This rotor of a toy launcher cocks a nylon hammer and lets it go every quarter turn. Its top moves forward. It runs loose on a steel shaft, 4.0 mm over its corners, that turns four times as fast. Planet wheels drive it through eight snap pegs on a 12.7 mm radius, 45 degrees apart, from alternate sides; the wheels' faces lie 6.57 mm from the rotor's mid-plane. Sun hubs 7.2 mm across reach in from both sides to 3.4 mm from the mid-plane. The hammer pivots 12.7 mm behind and 50.8 mm above the axis, and its toe, a 1.2 mm radius centred 24 mm from the pivot, hangs straight down at rest. It must swing about 40 degrees. A tie leaves 34.9 mm of radius free. Forced backward, the rotor carries 3.8 N m, or 37 N at each peg. 60,000 a year.

A shot every quarter turn means four lobes. The pivot is 52.4 mm from the axis, so the toe's end passes 27.2 mm from it. Lobes reaching 31.7 mm overlap it by 4.5 mm and swing the hammer by about 41 degrees before it slips off. They clear the tie by 3.2 mm.

Each lobe has a flat, steep front to push the toe, a 3 mm tip radius for it to slip over, and a sloping back that leaves room for its return.

Acetal slides dry on steel and nylon. The body is 12.2 mm wide, clear of the planets, and cored from both faces to a 2.0 mm web. Its rim is 1.6 mm thick, with 0.8 mm blends at the foot of the walls.

The bore is 4.2 mm. Wells of at least 7.7 mm take the sun hubs. The eight peg holes run right through and widen from a 4.2 mm land toward both faces, so core pins from both mould halves form them without slides.

CAD program (CadQuery, mm):

```python
"""Cam. The planet carrier. Its holes take their pins from the left and the right in turn."""

import math
import cadquery as cq

PITCH = 12.7
LAYER = PITCH / 2
HOLE = 4.2
RECESS, RECESS_DEPTH = 5.0, 1.4  # takes a pin's flange or bead; its floor is a cone of 45 degrees that leads the pin in
LEAD_IN = 0.4  # of bores
PLAY = 0.25  # beside whatever turns
DRAFT = 1
GATE_ROOM = 0.7  # over a gate's vestige, where another piece turns past it
BOSS = 7.2
RIB = 1.2
MODULE = 25.4 / 24
SUN_TEETH = 12
PLANET_TEETH = 12
PLANETS = 4  # on each side of the cam
ORBIT = MODULE * (SUN_TEETH + PLANET_TEETH) / 2
SUN_HUB, CAM_HUB = 3.2, 11.2  # length of a sun's hub, which enters a well in the cam's hub; diameter of the cam's hub
WELL_RELIEF = 6.4  # in the well's floor, over the sun's gate; the hub's rim stops outside it
LOBES, LOBE_FRONT, LOBE_ROOT, LOBE_TIP, LOBE_TIP_RADIUS = 4, 6.35, 18.0, 28.5, 3.0
LOBE_BACK_ANGLE = 42
CORE_WIDTH = 2 * (LAYER - PLAY)  # of the cam
CORE_RIM, CORE_WEB = 1.6, 2.0
CAM_BLEND = CORE_RIM / 2  # at the foot of the cam's walls


def polar(radius, angle, centre=(0, 0)):
    return (centre[0] + radius * math.cos(math.radians(angle)), centre[1] + radius * math.sin(math.radians(angle)))


def pockets(outline, holes, radius):
    """What is cored out of a face, between its rim, bosses, hub and ribs, with corners rounded to the radius."""
    inset = (
        cq.Sketch()
        .face(outline.offset2D(-(CORE_RIM + radius))[0])
        .push(holes)
        .circle(BOSS / 2 + radius, mode="s")
        .reset()
        .circle(CAM_HUB / 2 + radius, mode="s")
        .rect(2 * LOBE_TIP, RIB + 2 * radius, mode="s")
        .rect(RIB + 2 * radius, 2 * LOBE_TIP, mode="s")
        .clean()
    )
    return [face.outerWire().offset2D(radius)[0] for face in inset.faces().vals()]


def turned(upper):
    """A round tool about z = 0, from the upper half of its profile."""
    profile = [(r, -z) for r, z in reversed(upper)] + upper
    return cq.Workplane("XZ").polyline(profile).close().revolve(360, (0, 0), (0, 1))


def pin_hole(reach=LAYER, draft=DRAFT):
    """The system's hole through the layer about z = 0: a land, and to each side a cone and a recess that runs out."""
    land = LAYER / 2 - RECESS_DEPTH
    floor = land + (RECESS - HOLE) / 2
    return turned([(HOLE / 2, land), (RECESS / 2, floor), (RECESS / 2 + (reach - floor) * math.tan(math.radians(draft)), reach), (0, reach)])


def led_in(diameter, length):
    """A round bore about z = 0, with a lead-in at each end."""
    return turned([(diameter / 2, length / 2 - LEAD_IN), (diameter / 2 + LEAD_IN, length / 2), (0, length / 2)])


def cam_outline():
    tip = (LOBE_TIP, LOBE_FRONT - LOBE_TIP_RADIUS)
    back = polar(LOBE_TIP_RADIUS, -LOBE_BACK_ANGLE, tip)
    lobe = [
        cq.Edge.makeLine(cq.Vector(LOBE_ROOT, LOBE_FRONT), cq.Vector(LOBE_TIP, LOBE_FRONT)),
        cq.Edge.makeThreePointArc(cq.Vector(LOBE_TIP, LOBE_FRONT), cq.Vector(polar(LOBE_TIP_RADIUS, 0, tip)), cq.Vector(back)),
        cq.Edge.makeTangentArc(cq.Vector(back), cq.Vector(polar(1, -90 - LOBE_BACK_ANGLE)), cq.Vector(LOBE_FRONT, -LOBE_ROOT)),
    ]
    outline = cq.Wire.assembleEdges(
        [edge.rotate(cq.Vector(0, 0, 0), cq.Vector(0, 0, 1), -k * 360 / LOBES) for k in range(LOBES) for edge in lobe]
    )
    return outline.fillet2D(1.5, [v for v in outline.Vertices() if math.hypot(v.X, v.Y) < LOBE_ROOT + 2])


def cored(outline, width, holes, blend):
    """Cored from both faces down to a web."""
    part = cq.Workplane("XY").add(outline).toPending().extrude(width / 2, taper=DRAFT / 2).mirror("XY", union=True)
    # the corners are rounded a little more than the blend at the floor
    for pocket in pockets(outline, holes, blend + 0.1):
        core = (
            cq.Workplane("XY")
            .add(pocket)
            .toPending()
            .extrude((width - CORE_WEB) / 2, taper=DRAFT / 2)
            .faces(">Z")
            .edges()
            .fillet(blend)
            .translate((0, 0, -width / 2))
        )
        part = part.cut(core).cut(core.mirror("XY"))
    return part


def well(diameter, depth):
    """A round well in the upper face, a little wider at its mouth."""
    return cq.Workplane(obj=cq.Solid.makeCone(diameter / 2, diameter / 2 + 0.1, depth, cq.Vector(0, 0, CORE_WIDTH / 2 - depth)))


holes = [polar(ORBIT, k * 180 / PLANETS) for k in range(2 * PLANETS)]
relief = SUN_HUB - 2 * PLAY + GATE_ROOM
cam = cored(cam_outline(), CORE_WIDTH, holes, CAM_BLEND)
cam = cam.cut(led_in(HOLE, CORE_WIDTH - 2 * relief))
for tool in (well(BOSS + 2 * PLAY, SUN_HUB - PLAY), well(WELL_RELIEF, relief)):
    cam = cam.cut(tool).cut(tool.mirror("XY"))
for k, (x, y) in enumerate(holes):
    cam = cam.cut(pin_hole(reach=PITCH, draft=0.75 * DRAFT).translate((x, y, (-1) ** k * LAYER / 2)))

result = cam
```
